Where plywood ribs and walls, 6 or 9 mm thick, meet an aircraft's sheet-metal rear spar at a right angle, a corner piece has to pass their load into the spar. The worst corner carries 4.2 kN along its height when the aircraft lands; the skins there are about 100 mm apart, and 32 mm is free along each face. One shape should serve all eight corners of an aircraft, left and right, 24 pieces a year, in salt air.

A plain angle, symmetric end to end, fits every corner on either side. It is laser-cut from 1.5 mm 6061-T6 and folded once with a 4.5 mm inner radius, three thicknesses, so that the hard temper doesn't crack.

Each leg is 30 mm wide and 80 mm long, with three 5.5 mm holes for M5 bolts, 26 mm apart. The holes stand 18 mm from the heel. The bend ends at 6 mm, so screw heads and nuts lie flat.

Three bolts share 4.2 kN, 1.4 kN each. The 18 mm offset adds a couple that brings the outer bolts to 2.0 kN. On 5 × 1.5 mm that is a bearing pressure of 270 MPa, which this alloy holds even if the glue in the joint carries nothing.

The model, in FreeCAD:

```python
"""Cleat."""

import math
import FreeCAD as App
import Part
from FreeCAD import Vector

BODY_SPAR_T = 1.5
BODY_SPAR_R = 4.5
CLEAT, CLEAT_LONG = 30, 80
CLEAT_GAUGE, CLEAT_BOLTS = 18, (-26, 0, 26)  # three M5 in each leg: from the heel, along it


def cleat():
    """An angle that is bonded and bolted to a rib or wall and to the rear spar; its heel lies along y."""
    back, half = BODY_SPAR_T + BODY_SPAR_R, CLEAT_LONG / 2

    def at(x, z):
        return Vector(x, -half, z)

    def mid_bend(radius):
        reach = radius * math.sqrt(0.5)
        return at(-back + reach, back - reach)

    profile = Part.Wire([
        Part.LineSegment(at(-CLEAT, 0), at(-back, 0)).toShape(),
        Part.Arc(at(-back, 0), mid_bend(back), at(0, back)).toShape(),
        Part.LineSegment(at(0, back), at(0, CLEAT)).toShape(),
        Part.LineSegment(at(0, CLEAT), at(-BODY_SPAR_T, CLEAT)).toShape(),
        Part.LineSegment(at(-BODY_SPAR_T, CLEAT), at(-BODY_SPAR_T, back)).toShape(),
        Part.Arc(at(-BODY_SPAR_T, back), mid_bend(BODY_SPAR_R), at(-back, BODY_SPAR_T)).toShape(),
        Part.LineSegment(at(-back, BODY_SPAR_T), at(-CLEAT, BODY_SPAR_T)).toShape(),
        Part.LineSegment(at(-CLEAT, BODY_SPAR_T), at(-CLEAT, 0)).toShape(),
    ])
    angle = Part.Face(profile).extrude(Vector(0, CLEAT_LONG, 0))

    holes = []
    for y in CLEAT_BOLTS:
        holes.append(Part.makeCylinder(5.5 / 2, 3 * BODY_SPAR_T, Vector(-CLEAT_GAUGE, y, -BODY_SPAR_T), Vector(0, 0, 1)))
        holes.append(Part.makeCylinder(5.5 / 2, 3 * BODY_SPAR_T, Vector(-2 * BODY_SPAR_T, y, CLEAT_GAUGE), Vector(1, 0, 0)))
    return angle.cut(holes)


result = cleat()
Part.show(result)
```
